Design the rear end cover of a 32 mm bore air cylinder. Stations run rearward from the tube's end.

- Tube: stainless, 32 mm bore, 0.8 mm wall. At assembly its last 3 mm are rolled in to 30.2 mm inside, with a slope 1.1 mm long back to the bore.
- Cushion ring: 25.8 mm outside, 3.5 mm thick, with a 27.2 mm rim 0.9 mm thick at its base. Its face must stand at -9.5, with a metal stop 1 mm behind that face.
- The piston's washer, nut and rod tail, up to 16 mm across, reach 10.9 mm past the cushion's face.
- The customer's bracket seats at 16 and screws onto an M26x1.5 male thread up to 16 mm long.
- Air enters through an R1/8 fitting from above.
- Air up to 1.0 MPa, proof 1.6 MPa; no leakage at the tube.
- A spanner must be able to hold it. 2000 a year.

Proof pressure pushes the cover out with 804.2 mm² x 1.6 = 1287 N. The rolled tube end takes this in a matching groove, 3 mm wide with a 30.2 mm floor. The plug is 32.05 mm, a light press fit, and a shallow groove round it carries sealant, so no gasket is needed.

The plug ends at -8.5 as the metal stop. The cushion snaps into a 26 mm seat with a 27.4 mm groove at its bottom, over a tapered mouth. Behind it an 18 mm recess clears the nut and tail and also distributes the air.

The 36 mm barrel is 16 mm long, just enough for an Rp1/8 port with about 3 mm of metal on each side. The port is tapped through into the recess. It starts on one of two flats, 34 mm across, which also take the spanner. The recess stops 2 mm short of the bracket's seat, leaving the M26 boss solid. At the boss's foot, from 16 to 18.5, a groove with a 23.8 mm floor relieves the thread. Without it the thread runs out 2.5 mm short of the seat, and a bracket tapped right through stops about that far off.

Everything but the flats and port is round, so it is turned from 6061 bar.

The model, in FreeCAD:

```python
"""Head cover 32. Z points rearward from the tube's end, and Y up."""

import FreeCAD as App
import Part
from FreeCAD import Vector

EDGE = 0.3  # broken edge
LEAD = 0.5  # lead-in of seats and spigots
UNDERCUT_PLAY = 0.1  # round a barb or rim
MOUNT_D = 26
MOUNT_LEAD = 1
MOUNT_RUNOUT, MOUNT_RELIEF_D = 2.5, 23.8  # the relief at the boss's foot, in which its thread ends: its length and floor
BOSS_L = 16
PORT_D = 9.728
PORT_MOUTH = 10.4
PORT_BREAKOUT = 3.5  # the covers' ports are tapped through
TUBE_WALL = 0.8
PLUG_L, CRIMP_W, CRIMP_DEPTH, CRIMP_RAMP = 8.5, 3, 0.9, 1.1  # the covers' ends inside the tube
PLUG_GRIP = 0.05  # pressed into the tube, a plug bears on it all round with 6 to 12 MPa, and with more than the proof pressure at its loosest
SEALANT_AT, SEALANT_W, SEALANT_DEPTH = 5, 1.1, 0.3  # carries a bead of sealant into that fit
COVER_CHAMFER, COVER_FLAT = 1, 1
COVER_WALL = 2  # the recess's end short of the cover's face
CUSHION_T = 3.5
CUSHION_PROUD = 1
CUSHION_RIM = 0.6
RIM_GROOVE_W = 1.1
CUSHION_LEAD = (1.6, 1)  # of its seat's mouth: on the diameter, and long

bore = 32
cover_d, cover_l = 36, 16
recess, cushion_d = 18, 26
tube_d = bore + 2 * TUBE_WALL
cover_flat = cover_d / 2 - COVER_FLAT
head_port_l = cover_flat - recess / 2 + PORT_BREAKOUT


def section(points):
    """Half of a round piece, from (diameter, z) corners, to be revolved about Z."""
    corners = [Vector(d / 2, 0, z) for d, z in points]
    return Part.Face(Part.makePolygon(corners + [corners[0]]))


def groove(outer, inner, z, width):
    return section([(outer, z), (inner, z), (inner, z + width), (outer, z + width)])


def undercut(seat, catch):
    """The diameter of the groove in a seat that takes a barb or rim."""
    return seat + 2 * (catch + UNDERCUT_PLAY)


# The plug and barrel of the cover, from the end inside the tube; the tube ends at z = 0.
plug = bore + PLUG_GRIP
cover_profile = [
    (plug - 2 * EDGE, -PLUG_L), (plug, LEAD - PLUG_L), (plug, 0),
    (cover_d - 2 * COVER_CHAMFER, 0), (cover_d, COVER_CHAMFER),
    (cover_d, cover_l - LEAD), (cover_d - 2 * LEAD, cover_l),
]

# The inside of the tube's rolled end, from that end; the cover's groove has the same floor and flank
rolled = bore - 2 * CRIMP_DEPTH
crimp = [(rolled, 0), (rolled, CRIMP_W - CRIMP_RAMP), (bore, CRIMP_W)]

more, ramp = CUSHION_LEAD
seat_end = CUSHION_T - CUSHION_PROUD - PLUG_L
cushion_seat = [(cushion_d + more, -PLUG_L), (cushion_d, ramp - PLUG_L), (cushion_d, seat_end)]

# From the bracket's seat: thread relief, thread and lead-in
tip, relief_end = cover_l + BOSS_L, cover_l + MOUNT_RUNOUT
head_cover_boss = [
    (MOUNT_RELIEF_D, cover_l), (MOUNT_RELIEF_D, relief_end), (MOUNT_D, relief_end),
    (MOUNT_D, tip - MOUNT_LEAD), (MOUNT_D - 2 * MOUNT_LEAD, tip),
]

bore_end = cover_l - COVER_WALL
head_cover_bore = [*cushion_seat, (recess, seat_end), (recess, bore_end)]

origin, z_axis = Vector(0, 0, 0), Vector(0, 0, 1)
head_cover = section([(0, -PLUG_L), *cover_profile, *head_cover_boss, (0, tip)]).revolve(origin, z_axis, 360)
for half in (
    section([(0, -PLUG_L), *head_cover_bore, (0, bore_end)]),
    section([(tube_d, 0), *[(d, -z) for d, z in crimp], (tube_d, -CRIMP_W)]),
    groove(tube_d, bore - 2 * SEALANT_DEPTH, -SEALANT_AT, -SEALANT_W),
    groove(undercut(cushion_d, CUSHION_RIM), recess, seat_end, -RIM_GROOVE_W),
):
    head_cover = head_cover.cut(half.revolve(origin, z_axis, 360)).removeSplitter()

# spanner flats
flats = [
    Part.makeBox(cover_d, 2 * COVER_FLAT, cover_l, Vector(-cover_d / 2, y, 0))
    for y in (cover_flat, -cover_flat - 2 * COVER_FLAT)
]
head_cover = head_cover.cut(flats).removeSplitter()

# A chamfered pipe thread
port_at, down = Vector(0, cover_flat, cover_l / 2), Vector(0, -1, 0)
port = Part.makeCylinder(PORT_D / 2, head_port_l, port_at, down)
mouth = Part.makeCone(PORT_MOUTH / 2, PORT_D / 2, (PORT_MOUTH - PORT_D) / 2, port_at, down)
head_cover = head_cover.cut(port).cut(mouth).removeSplitter()

result = head_cover
Part.show(result)
```
